- Lower half of a pool robot's pump; the jet drives the robot and turns its head.
- Datum: swivel axis; z 0 at the seam with the upper half, radius 72.3 mm, volute roof at z 8.5.
- Upper half: four 2.9 mm screws at 64.5 mm radius; a tongue 0.95 mm thick and 3 mm deep along the volute.
- Impeller: 36 mm, blade tips at z -8.3.
- Bearing ring: top at z -12, bore 115.2 mm.
- Retaining plate: face at z -24.5; two 50 degree lugs at ±y, undersides at z -21.8, radius 50.5 to 54.2 mm; locking screw at x 38.
- Paddle: bore along y at z 0, 11.3 mm at its tightest, from y -77 to -102.6; 4 mm cross pin at y -91. A 30 N knock may hit 114 mm above.
- Flow 0.75 l/s towards -x: at least 1.6 N thrust and 60 N mm turning. Fingers kept out.
- Lift 120 N. Sun, pool water. 50,000 a year.

One ASA moulding joins volute, bearing spigot and paddle stub, which saves joints between them.

The nozzle throat is about 14 mm clear by 18 mm high, with the upper half. At 0.75 l/s it gives roughly 2.2 N. Aimed 25 degrees askew, 2.0 N pushes and 0.93 N acts 80 mm from the axis, giving 74 N mm. A vane aims the jet and guards the outlet. Four parallel 2 mm bars guard the 26 mm eye, centred 3 and 9 mm to either side of the middle. Two crossed bars would leave quarters 12 mm wide and let a fingertip through to the blades, 3.7 mm above the bars' underside. The four leave gaps of 4 mm at most, and about 355 mm² open, still more than the nozzle's 250 mm².

The spigot, of 57 mm radius, turns in the ring. Four lugs inside it take the plate in a quarter turn; windows in the floor let the core form them.

The paddle's stub is 11 mm thick with a bore of about 5 mm. The knock gives 30 × 114 / 124 mm³, about 28 MPa at its root. A deep channel ties the stub to bowl and volute. A rebate takes the tongue with 0.1 mm of play.

The part in FreeCAD (millimetres):

```python
"""Pump casing. The seam, z 0 in the brief, lies at z 152 (BAND_Z) here."""

import math
import FreeCAD as App
import Part
from FreeCAD import Vector

WALL = 2.5
DRAFT = 1.0  # degrees
LEAST_DRAFT = 0.6  # on ribs, bosses, bores and deep walls
LEAD_IN = 0.5
PILOT, CLEAR, BOSS_D = 2.3, 3.3, 7
HEAD_R = 72.5
BAND_Z = 152
CASING_Z = 140
NOZZLE_X, NOZZLE_HALF = -80.5, 19
JET_ANGLE, JET_Y, VANE_Y, VANE_T, VANE_END = 25, 8, -3.5, 1.6, -58
JET_SLOPE = math.tan(math.radians(JET_ANGLE))
VOLUTE = [
    (-90, JET_Y + (90 + NOZZLE_X) * JET_SLOPE), (-48, JET_Y + (48 + NOZZLE_X) * JET_SLOPE, 30), (-19, -14, 1), (-24.5, -1.5, 20), (-24.5, 29, 24),
    (35, 29, 30), (35, -41, 34), (-65.5 + (41 - NOZZLE_HALF + WALL) / JET_SLOPE, -41, 45), (-65.5, WALL - NOZZLE_HALF, 4), (-90, WALL - NOZZLE_HALF),
]
LAP_H, LAP_T, LAP_PLAY, LAP_R = 3, 0.95, 0.1, 66  # the volute's seam; at depth the water's pressure bows the upper half away from it
EYE_D = 26
GUARD_T = 2
GUARD_Y = (-9, -3, 3, 9)  # gaps of 4 mm at most keep a fingertip off the blades
CASING_SCREWS = [(64.5 * math.cos(math.radians(a)), 64.5 * math.sin(math.radians(a))) for a in range(45, 360, 90)]
DRAIN_HOLE_R, DRAIN_HOLE_ANGLES = 66.5, (0, 60, 120, 240, 300)
SPIGOT_R = 57
PLATE_Z = 127.5
PLATE_LOCK_X = 38
BAYONET_LUGS, BAYONET_SPAN = (-22.5, 22.5, 157.5, 202.5), 19  # in pairs, with the neck of the paddle's stub between
ROOF_Z = 160.5
PADDLE_PIN_Y = -91
PADDLE_PIN_D = 4
PADDLE_STUB_D = 11
PADDLE_STUB_END = -102
PADDLE_HUB_Y = (-77, -105)
PADDLE_COLLAR = (19, 5)
NECK_HALF, NECK_Y, NECK_Z, BAY_HALF = 8, (-74, -44), (143.5, 158.5), 5
STUB_BORE = 5
ORIGIN = Vector(0, 0, 0)
AXES = {"x": Vector(1, 0, 0), "y": Vector(0, 1, 0), "z": Vector(0, 0, 1)}


def slope(degrees):
    return math.tan(math.radians(degrees))


def outline(points, axis, at, grow=0.0):
    """A closed wire square to the axis through corners (u, v, radius), moved outward by grow."""
    spot = lambda c: Vector(*{"x": (at, c.real, c.imag), "y": (c.real, at, c.imag), "z": (c.real, c.imag, at)}[axis])
    p = [complex(*q[:2]) for q in points]
    hand = math.copysign(1, sum((p[i - 1].conjugate() * p[i]).imag for i in range(len(p))))
    marks = []
    for i, q in enumerate(points):
        a, b = p[i] - p[i - 1], p[(i + 1) % len(p)] - p[i]
        a, b = a / abs(a), b / abs(b)
        turn = b / a
        half = math.atan2(turn.imag, turn.real) / 2
        out, convex = -1j * hand * (a + b) / abs(a + b), math.copysign(1, half * hand)
        corner = p[i] + out * grow / math.cos(half)
        r = max(q[2] + convex * grow, 0.2) if len(q) > 2 and q[2] else 0
        leg = r * abs(math.tan(half))
        marks.append((corner - a * leg, corner - convex * out * r * (1 / math.cos(half) - 1), corner + b * leg, r))
    edges = []
    for (start, middle, end, r), following in zip(marks, marks[1:] + marks[:1]):
        if r:
            edges.append(Part.Arc(spot(start), spot(middle), spot(end)).toShape())
        edges.append(Part.LineSegment(spot(end), spot(following[0])).toShape())
    return Part.Wire(edges)


def rect(u0, u1, v0, v1, r=0.0):
    return [(u0, v0, r), (u1, v0, r), (u1, v1, r), (u0, v1, r)]


def about_u(half):
    """The whole of an outline that is symmetric about its u axis."""
    return half + [(q[0], -q[1], *q[2:]) for q in half[::-1] if q[1]]


def lofted(points, axis, stages):
    """A ruled loft through one outline at stages (place along the axis, growth)."""
    return Part.makeLoft([outline(points, axis, at, grow) for at, grow in stages], True, True)


def half_section(points):
    """The face inside corners (radius, z, corner radius), to revolve about Z."""
    return Part.Face(outline(points, "y", 0))


def prism(points, axis, a, b, grow=0.0):
    return Part.Face(outline(points, axis, a, grow)).extrude(AXES[axis] * (b - a))


def drawn(points, axis, a, b, grow=0.0, draft=DRAFT):
    """A prism that narrows from a toward b by its draft."""
    return lofted(points, axis, [(a, grow), (b, grow - abs(b - a) * slope(draft))])


def box(x0, x1, y0, y1, z0, z1):
    return Part.makeBox(x1 - x0, y1 - y0, z1 - z0, Vector(x0, y0, z0))


def rod(d, a, b, u=0.0, v=0.0, draft=0.0, axis="z"):
    """A cylinder from a to b along the axis; with draft it narrows toward b."""
    base = Vector(*{"x": (a, u, v), "y": (u, a, v), "z": (u, v, a)}[axis])
    direction = AXES[axis] * math.copysign(1, b - a)
    length = abs(b - a)
    if draft:
        return Part.makeCone(d / 2, d / 2 - length * slope(draft), length, base, direction)
    return Part.makeCylinder(d / 2, length, base, direction)


def turned(points, start=30):
    return half_section(points).rotated(ORIGIN, AXES["z"], start).revolve(ORIGIN, AXES["z"], 360)


def boss(root, face, x, y, d=BOSS_D):
    return rod(d, root, face, x, y, LEAST_DRAFT)


def pilot(mouth, floor, x, y):
    """A cored hole for a 2.9 tapping screw."""
    return rod(PILOT + 0.1, mouth, floor, x, y, 0.55)


def around(shape, angles):
    return [shape.rotated(ORIGIN, AXES["z"], a) for a in angles]


def volute_half(seam, floor):
    """The volute's wall and its passage, from the seam to the floor or roof at the given height."""
    way = math.copysign(1, floor - seam)
    wall = drawn(VOLUTE, "z", floor + way, seam, 2.1, LEAST_DRAFT)
    # The vane aims the jet and keeps a finger out.
    vane = [(x, VANE_Y - (x - NOZZLE_X) * JET_SLOPE + s * VANE_T / 2) for x, s in ((-92, 1), (VANE_END, 1), (VANE_END, -1), (-92, -1))]
    passage = drawn(VOLUTE, "z", seam - way * (LAP_H + 1), floor, 0.04, LEAST_DRAFT).cut(drawn(vane, "z", floor + way, seam - way, 0.1, LEAST_DRAFT))
    hollow = [(NOZZLE_X + WALL, JET_Y + 1.3, 1), (-62, JET_Y + 2.5 + (62 + NOZZLE_X) * JET_SLOPE), (-62, NOZZLE_HALF - WALL), (NOZZLE_X + WALL, NOZZLE_HALF - WALL, 1)]
    return wall.common(rod(2 * HEAD_R - 3.5, 130, 170)), [passage, drawn(hollow, "z", seam - way / 2, floor, 0, LEAST_DRAFT)]


def volute_lap(stages, reach, play=0.0):
    """The tongue along the volute's seam, or with play its rebate, at stages (depth, growth). It reaches not quite to the nozzle."""
    band = lofted(VOLUTE, "z", [(BAND_Z - depth, LAP_T + play + grow) for depth, grow in stages])
    band = band.cut(prism(VOLUTE, "z", CASING_Z, ROOF_Z, -0.5))
    return band.common(rod(2 * reach, ROOF_Z, CASING_Z, draft=DRAFT))


def stub_hole():
    """The paddle stub's cross hole, with a lead-in at either end."""
    r, mouth = PADDLE_PIN_D / 2 - 0.02, PADDLE_STUB_D / 2 - 1
    half = [(0, 8), (r + 0.3 * (8 - mouth), 8), (r, mouth)]
    return turned(about_u(half)).rotated(ORIGIN, AXES["y"], 90).translated(Vector(0, PADDLE_PIN_Y, BAND_Z))


def stub_bore():
    return rod(STUB_BORE + 0.3, PADDLE_STUB_END - 1, PADDLE_HUB_Y[0] + 1.5, 0, BAND_Z, LEAST_DRAFT, "y")


def bayonet_lug(r0, r1, z0, z1, span, flare=0.0):
    section = [(r0, z0), (r1, z0), (r1 + flare, z1), (r0 - flare, z1)]
    return half_section(section).revolve(ORIGIN, AXES["z"], span).rotated(ORIGIN, AXES["z"], 90 - span / 2)


def lug_windows():
    """The windows in the casing's floor above its lugs."""
    return around(bayonet_lug(51.3, 54.95, PLATE_Z + WALL, CASING_Z + WALL + 1, BAYONET_SPAN + 4, 0.2), BAYONET_LUGS)


def rim_notches():
    return around(prism(rect(-2, 2, BAND_Z - 1.2, 155), "x", 68, 75), DRAIN_HOLE_ANGLES)


def stub_bay():
    """The hollow of the neck behind the paddle's stub; its floor falls with the bowl's."""
    high, low = NECK_Z[0] + 3, CASING_Z + WALL
    floor = prism([(-80, high), (-68, high), (-62.5, low), (-40, low), (-40, 170), (-80, 170)], "x", -10, 10)
    return drawn(rect(-BAY_HALF, BAY_HALF, NECK_Y[0] + 1, NECK_Y[1] + 0.3, 1), "z", NECK_Z[1] + 0.5, CASING_Z).common(floor)


def about_seam(points, reach):
    """A prism that is widest at the casing's rim and narrows both ways."""
    return lofted(points, "z", [(BAND_Z + way * reach, -abs(way) * reach * slope(DRAFT)) for way in (-1, 0, 1)])


def casing_bowl():
    """All that lies inside the middle of the casing's wall."""
    floor = CASING_Z + WALL - 1
    return turned([(0, floor), (64, floor), (69.8, 146.6), (71, BAND_Z), (0, BAND_Z)])


floor, inside = CASING_Z + WALL, casing_bowl()
wall, passages = volute_half(BAND_Z, floor)
bowl = [(EYE_D / 2, CASING_Z), (64.5, CASING_Z, 4), (71, 146, 8), (HEAD_R - 0.2, BAND_Z), (69.8, BAND_Z), (68.7, 147.2, 5.5), (63.6, floor, 1.5), (EYE_D / 2, floor)]
eye = [(0, CASING_Z - 1), (EYE_D / 2 + 2, CASING_Z - 1), (EYE_D / 2, CASING_Z + 1), (EYE_D / 2, floor + 1), (0, floor + 1)]
spigot = [(54.9, PLATE_Z), (SPIGOT_R - LEAD_IN, PLATE_Z), (SPIGOT_R - 0.05, PLATE_Z + LEAD_IN), (SPIGOT_R + 0.1, CASING_Z + 1), (54.75, CASING_Z + 1)]
flange = rod(PADDLE_COLLAR[0], -72, -78, 0, BAND_Z, axis="y").common(about_seam(rect(-12, 12, PADDLE_HUB_Y[0] + 0.5, NECK_Y[0] + 1), 10))
side = prism([(NECK_Y[0], NECK_Z[0]), (-67, NECK_Z[0]), (-63, floor - 1), (NECK_Y[1] + 2, floor - 1), (NECK_Y[1] + 2, BAND_Z - 0.3), (NECK_Y[1], BAND_Z - 0.3), (NECK_Y[1] - 12, NECK_Z[1]), (NECK_Y[0], NECK_Z[1])], "x", -10, 10)
neck = about_seam(rect(-NECK_HALF, NECK_HALF, NECK_Y[0], NECK_Y[1] + 2), 12).common(side)
r, root, end = PADDLE_STUB_D / 2, -PADDLE_HUB_Y[0], -PADDLE_STUB_END
stub = turned([(0, root - 2), (r + 1.3, root - 2), (r + 1.3, root - 0.8), (r, root + 1.4), (r, end - LEAD_IN), (r - LEAD_IN, end), (0, end)])
stub = stub.rotated(ORIGIN, AXES["x"], 90).translated(Vector(0, 0, BAND_Z))

casing = turned(bowl)
casing = casing.fuse(drawn(rect(NOZZLE_X, -60, -NOZZLE_HALF, NOZZLE_HALF, 1), "z", BAND_Z, CASING_Z, -0.2).cut(inside))
# The lower half of the volute, and the eye with its bell mouth and finger guard
casing = casing.fuse(wall.common(inside)).removeSplitter()
casing = casing.cut(passages)
casing = casing.cut(turned(eye))
casing = casing.fuse([box(-EYE_D, EYE_D, y - GUARD_T / 2, y + GUARD_T / 2, CASING_Z, floor) for y in GUARD_Y]).removeSplitter()
# Screw wells and drain holes, which break out through the bevel
casing = casing.fuse([rod(10, BAND_Z, floor - 1, x, y, -LEAST_DRAFT).common(inside) for x, y in CASING_SCREWS]).removeSplitter()
casing = casing.cut([boss(CASING_Z - 1, BAND_Z - WALL, x, y, 6.8).fuse(rod(CLEAR, 145, 155, x, y)) for x, y in CASING_SCREWS])
casing = casing.cut(around(rod(3.6, CASING_Z - 2, BAND_Z - 2, DRAIN_HOLE_R, 0), DRAIN_HOLE_ANGLES))
casing = casing.cut(rim_notches())
# The spigot turns in the sliding ring; it carries the lugs of the bayonet, beside the boss for the locking screw
casing = casing.fuse(turned(spigot)).removeSplitter()
casing = casing.fuse(around(bayonet_lug(51.6, 55.5, PLATE_Z, PLATE_Z + WALL, BAYONET_SPAN), BAYONET_LUGS)).removeSplitter()
casing = casing.cut(lug_windows())
casing = casing.fuse(boss(CASING_Z + 1, PLATE_Z, PLATE_LOCK_X, 0)).removeSplitter()
casing = casing.cut(pilot(PLATE_Z, CASING_Z - 0.5, PLATE_LOCK_X, 0))
# Hollow stub for the paddle, on a deep channel that ties it to the bowl and the volute
casing = casing.fuse([flange, neck, stub]).removeSplitter()
casing = casing.cut(stub_bay())
casing = casing.cut([stub_bore(), stub_hole()])
# The rebate for the upper half's tongue
casing = casing.cut(volute_lap([(-1, 0.01), (LAP_H + 0.3, -0.04)], LAP_R + 0.5, LAP_PLAY))

result = casing.removeSplitter()
Part.show(result)
```
